A hospital robot's plastic skirt passes in front of its drive wheels. Behind it something must stop a trolley from pushing the skirt into a turning tyre.

Datum: the skirt's inner face at floor-plate height, at the middle of the wheel bay.
- The bay is an opening 204 long in the 6 mm floor plate, open toward the skirt.
- The skirt leans inward 3°; its roof is 112 up.
- Tapped M8 holes in the floor: 126 to each side, 22.3 inboard.
- Axle: 24 up and 24 off the middle, toward opposite ends on the robot's two sides. It moves 18 up and down.
- Tyre: 130 diameter, outer face 12.7 inboard. The shaft end is 10.7 inboard.
- A 5 mm hex key must reach the shaft end at any axle height. It comes through a slot in the skirt, 12 wide and 44 high, centred on the axle at rest.
- Load: 500 N from outside, anywhere on the skirt.
- 600 a year; the two sides should share one part.

There are only about 9 mm between skirt and shaft end, so the guard must be thin and stiff: 5 mm steel S355MC, laser-cut and folded, then powder coated.

The plate leans 3° with the skirt and is set 0.3 behind it, so the skirt is backed almost at once. It rises 99, 10 above the tyre at rest, and narrows to 130 at the top. At each end a 40 mm foot turns inboard onto the floor with one M8 hole. Between the feet an apron, 196 wide, drops 6 into the 204 bay and closes its edge.

The axle is off the middle, so I cut two key slots, 14 × 45, at 24 to each side. One is used on each side of the robot, and one part serves both.

The top edge is the soft place. I estimate 1.3 mm there under 500 N, against 2.2 to the tyre at full travel. That holds only while the feet stay flat and square. Each has one screw: if its heel lifts and it turns, the feet give 0.6, the plate between them 0.9 and its twist 0.3. That is 1.8 mm, and the guard stays 0.4 clear of the tyre. A 4 mm guard would give 3.5 where it has 3.2, and touch.

The feet need the 5 mm too. A push on the middle of the top edge puts 500 × 97 / 2 = 24,250 N mm on each 40 mm wide bend, and near a top corner one foot can take three quarters of the push. In 4 mm steel that is 227 and 341 MPa, and mild steel S235 yields at 235. In 5 mm it is 146 and 218.

With the heel lifted the same moment reaches the screw, where the 9 mm hole leaves 31 of the foot's 40 mm: 282 MPa, too much for S235. So the steel is S355MC, which yields at 355 and can be folded at the 5 mm inside radius. The stress in the feet and the 0.4 mm left at the tyre still need a test.

The model, in build123d:

```python
"""Wheel guard. It bridges the wheel bay close behind the skirt, and takes a knock into the floor plate at both ends of the bay. One guard serves both sides.
The origin is on the guard's outer face, 0.3 inboard of the brief's datum; y points outward and z up."""

import math
from build123d import *

DRAFT = 3
KEY_SLOT = (12, 44, 5.5)  # the skirt's slot for the hex key: width, height, corner radius; the guard's slots are 2 wider and 1 higher
GUARD_T = 5  # S355MC: S235 would yield at the screw holes if a heel lifts
GUARD_TOP = 140
GUARD_CROWN = 130
GUARD_FOOT = 40
GUARD_BOLT = 22
GUARD_STEP = 4  # from each end of the bay, out to the foot and in to the apron
FLOOR_Z = 35
FLOOR_T = 6
WHEEL_BAY = (-78, 126)
WHEEL_D = 130
THREADS = {3: (0.5, 3.4, 2), 4: (0.7, 4.5, 2.5), 5: (0.8, 5.5, 3), 6: (1, 6.6, 4), 8: (1.25, 9, 5), 10: (1.5, 11, 5)}
CLEAR = {d: sizes[1] for d, sizes in THREADS.items()}
FLOOR_TOP = FLOOR_Z + FLOOR_T
AXLE_Z = WHEEL_D / 2
BAY_L, BAY_Y = WHEEL_BAY[1] - WHEEL_BAY[0], sum(WHEEL_BAY) / 2
GUARD_L = BAY_L + 2 * (GUARD_STEP + GUARD_FOOT)
X = Vector(1, 0, 0)
Z = Vector(0, 0, 1)


def tan(degrees):
    return math.tan(math.radians(degrees))


def grid(place, dx, dy):
    return [place * Pos(x, y) for x in sorted({-dx / 2, dx / 2}) for y in sorted({-dy / 2, dy / 2})]


GUARD_FEET = grid(Pos(0, -GUARD_BOLT), GUARD_L - GUARD_FOOT, 0)


def folded(points, thickness, radius):
    """The section of a bent sheet, from the corners of its middle line."""
    points = [Vector(p) for p in points]
    normals = [Z.cross(b - a).normalized() for a, b in zip(points, points[1:])]
    corners = list(zip(points, normals[:1] + normals, normals + normals[-1:]))
    left, right = ([p + (a + b) * (side * thickness / 2 / (1 + a.dot(b))) for p, a, b in corners] for side in (1, -1))
    with BuildSketch() as section:
        Polygon(*right, *left[::-1], align=None)
        for k, (_, a, b) in enumerate(corners[1:-1], 1):
            inner, outer = (left[k], right[k]) if a.cross(b).Z > 0 else (right[k], left[k])
            fillet(section.vertices().sort_by_distance(inner)[0], radius)
            fillet(section.vertices().sort_by_distance(outer)[0], radius + thickness)
    return section.sketch


def bars(places, d, depth=12):
    """Round cutters that reach this deep to both sides of each place."""
    with BuildPart() as cutters:
        with Locations(*places):
            Cylinder(d / 2, 2 * depth)
    return cutters.part


GUARD_FACE = Plane((0, 0, 0), X, (0, -1, -tan(DRAFT)))

middle, knee, top, half, apron = GUARD_T / 2, 16, GUARD_TOP - FLOOR_TOP, GUARD_L / 2, BAY_L - 2 * GUARD_STEP
with BuildPart() as guard:
    with BuildSketch(Plane.YZ):
        add(folded([(-GUARD_FOOT, middle), *[(-middle / math.cos(math.radians(DRAFT)) - z * tan(DRAFT), z) for z in (middle, 1.5 * knee)]], GUARD_T, GUARD_T))
    extrude(amount=half, both=True)
    Box(GUARD_L - 2 * GUARD_FOOT, 3 * GUARD_FOOT, 4 * knee, mode=Mode.SUBTRACT)
    with BuildSketch(GUARD_FACE) as plate:
        Polygon((-half, knee), (half, knee), (half, 2 * knee), (GUARD_CROWN / 2, top), (-GUARD_CROWN / 2, top), (-half, 2 * knee), align=None)
        fillet(plate.vertices().sort_by(Axis.Y)[2:], 10)
        with Locations((0, (knee - FLOOR_T) / 2)):
            Rectangle(apron, knee + FLOOR_T)
        with Locations(*grid(Pos(0, AXLE_Z - FLOOR_TOP), 2 * BAY_Y, 0)):
            RectangleRounded(KEY_SLOT[0] + 2, KEY_SLOT[1] + 1, KEY_SLOT[2], mode=Mode.SUBTRACT)
    extrude(amount=GUARD_T)
    add(bars(GUARD_FEET, CLEAR[8]), mode=Mode.SUBTRACT)

result = guard.part
```
